Small wheels turn the cords of a robot thumb round corners on their way up through its hollow swivel. There are three places, each with two wheels side by side on a hardened 3 mm pin.

Datum is the pin's axis. At the tightest place a wall is 3.5 mm from it, on the side where no cord lies, and the slot for both wheels is 4.1 mm wide. At the lower corner the cord must leave upward with its middle 3.1 mm from the pin's axis, because that line is the swivel axis.

The thicker cord is 0.8 mm polyethylene braid. It pulls with 91 N steadily and 148 N for 3 seconds, and turns by up to 160°, at the lower corner. The other cord is 0.6 mm. Motion is slow and to and fro, in a dry room, and nobody will oil the wheels often. Quantity: 300 a year.

A cord middle at 3.1 mm and a 0.8 mm cord set the groove's root at 2 x (3.1 - 0.4) = 5.4 mm. The rims are 6.6 mm across, which leaves 0.2 mm to the nearest wall.

Two wheels of 1.8 mm fill 3.6 of the 4.1 mm slot and leave play beside each. The groove is 1 mm wide for the 0.8 mm cord, with flanges of 0.4 mm.

There's no room for a separate bush, so the wheel is its own bearing, with a 3.1 mm bore on the hardened pin. At 160° the 148 N load it with 2 x 148 x sin 80° = 292 N, or 54 MPa on 3 x 1.8 mm. That is high; the motion is slow and the peak lasts 3 s, but the wear is still to be tested. Phosphor bronze suits it. The wheels are turned, grooved, reamed and parted from rod.

The model, in CadQuery:

```python
"""Sheave."""

import cadquery as cq

SHEAVE_D = 6.6
SHEAVE_ROOT = 5.4
SHEAVE_BORE = 3.1
SHEAVE_T = 1.8
SHEAVE_GROOVE = 1


def reel(outer, root, low, groove, high):
    """A wheel with one groove between flanges low and high thick, from z = 0 upward."""
    return (
        cq.Workplane("XY")
        .circle(outer / 2)
        .extrude(low + groove + high)
        .cut(
            cq.Workplane("XY", origin=(0, 0, low))
            .circle(outer / 2 + 1)
            .circle(root / 2)
            .extrude(groove)
        )
    )


flange = (SHEAVE_T - SHEAVE_GROOVE) / 2

result = (
    reel(SHEAVE_D, SHEAVE_ROOT, flange, SHEAVE_GROOVE, flange)
    .faces(">Z")
    .workplane(origin=(0, 0, 0))
    .hole(SHEAVE_BORE)
)
```
